Design the arm that carries one motor of a racing quadcopter; a single spare must fit any of the four corners. Measured along the arm from its inner screw, a second M3 screw follows at 17 mm and the motor's upright axis at 77.5 mm. Both screws come from below and clamp the root between two flat plates, which end about 22 mm out. The motor, 28 mm across, sits on top with four M3 screws on circles of 16 to 19 mm, at 45 degrees to the arm, and its shaft clip needs a 7 mm hole. It lifts with up to 18 N. In a crash the arm's outer end should meet the ground before the motor and take 50 N upward without bending for good. Low mass matters, and 2,000 are needed a year.

Bending decides this part. Beside the outer screw's hole, a section 9 mm wide and 5 mm thick has 23 mm³ left, and 18 N at 60.5 mm gives about 47 MPa there.

Aluminium 7075-T6, milled from 10 mm plate and anodised, has strength to spare, so mass comes out of the underside. Four round-ended pockets, 4 mm deep over a 1 mm floor, save nearly 4 g an arm. The shank, 8.5 mm wide, then keeps 18.3 mm³ where it is stressed most. A 50 N knock at the tip puts 193 MPa into it, against a yield of about 500.

The outline is symmetrical about its length, so the same arm fits every corner with its pockets down. Four short slots take screws on 16 to 19 mm circles, round a 7.5 mm hole. Lobes carry the slots, and the tip runs 17.4 mm past the motor's axis, about 3 mm beyond its rim.

The part in build123d (millimetres):

```python
"""Arm."""

from build123d import *

ARM_T = 5
EDGE_CHAMFER = 0.4  # along the outline and the motor hole, both faces
POCKET_FLOOR = 1  # left above the pockets in the underside, which save mass
BOLT_PITCH = 17
ARM_L = 77.5
M3_CLEAR = 3.2
LEAD_IN = 0.3  # on the bolt holes, from below
BOLT_SINK_D = M3_CLEAR + 2 * LEAD_IN
SHANK_W, CLAMP_W, ROOT_W = 8.5, 9, 10
ROOT_END, ROOT_R = 5, 4.8
CLAMP_RUNOUT, RUNOUT_R = 6, 30
MOTOR_HOLE = 7.5
MOTOR_CIRCLES = (16, 19)  # standard 16 x 16 and 16 x 19 motor bases, M3
PAD = [  # x from the motor axis, y and radius of each corner: neck, lobe, flank, lobe, throat, crash tip
    (-14.6, SHANK_W / 2, 15), (-7.2, 11.6, 3.6), (0.1, 6.3, 7), (7.8, 11.8, 3.5), (11.5, 4.2, 5), (22.8, 0, 2.9)]
ARM_POCKETS = [(8.5, 9.4, 6), (34, 25, 4.7), (60, 25, 5.7), (87.8, 10.2, 4)]  # middle, length and width


def outline(corners):
    """A face inside corners (x, y, radius)."""
    with BuildSketch(mode=Mode.PRIVATE) as sketch:
        with BuildLine():
            FilletPolyline([c[:2] for c in corners], radius=[c[2] for c in corners], close=True)
        make_face()
    face = sketch.face()
    return face if face.normal_at().Z > 0 else -face


ARM_BOLTS_AT = [(0, 0), (BOLT_PITCH, 0)]


def from_below(points):
    """Places on an underside, looking up."""
    return [Location(p, (180, 0, 0)) for p in points]


root = [(-ROOT_END, ROOT_W / 2, ROOT_R), (BOLT_PITCH, CLAMP_W / 2, RUNOUT_R), (BOLT_PITCH + CLAMP_RUNOUT, SHANK_W / 2, RUNOUT_R)]
half = root + [(ARM_L + x, y, r) for x, y, r in PAD]
with BuildPart() as arm:
    with BuildSketch():
        add(outline(half + [(x, -y, r) for x, y, r in reversed(half) if y]))
        with Locations((ARM_L, 0)):
            Circle(MOTOR_HOLE / 2, mode=Mode.SUBTRACT)
    extrude(amount=ARM_T)
    chamfer(arm.edges().filter_by(Plane.XY), EDGE_CHAMFER)
    # Motor screw slots
    with BuildSketch():
        with Locations((ARM_L, 0)):
            with PolarLocations(sum(MOTOR_CIRCLES) / 4, 4, start_angle=45):
                SlotCenterToCenter((MOTOR_CIRCLES[1] - MOTOR_CIRCLES[0]) / 2, M3_CLEAR)
    extrude(amount=ARM_T, mode=Mode.SUBTRACT)
    # Pockets in the underside
    with BuildSketch():
        for x, length, width in ARM_POCKETS:
            with Locations((x, 0)):
                SlotOverall(length, width)
    extrude(amount=ARM_T - POCKET_FLOOR, mode=Mode.SUBTRACT)
    with Locations(*from_below(ARM_BOLTS_AT)):
        CounterSinkHole(M3_CLEAR / 2, BOLT_SINK_D / 2, counter_sink_angle=90)

result = arm.part
```
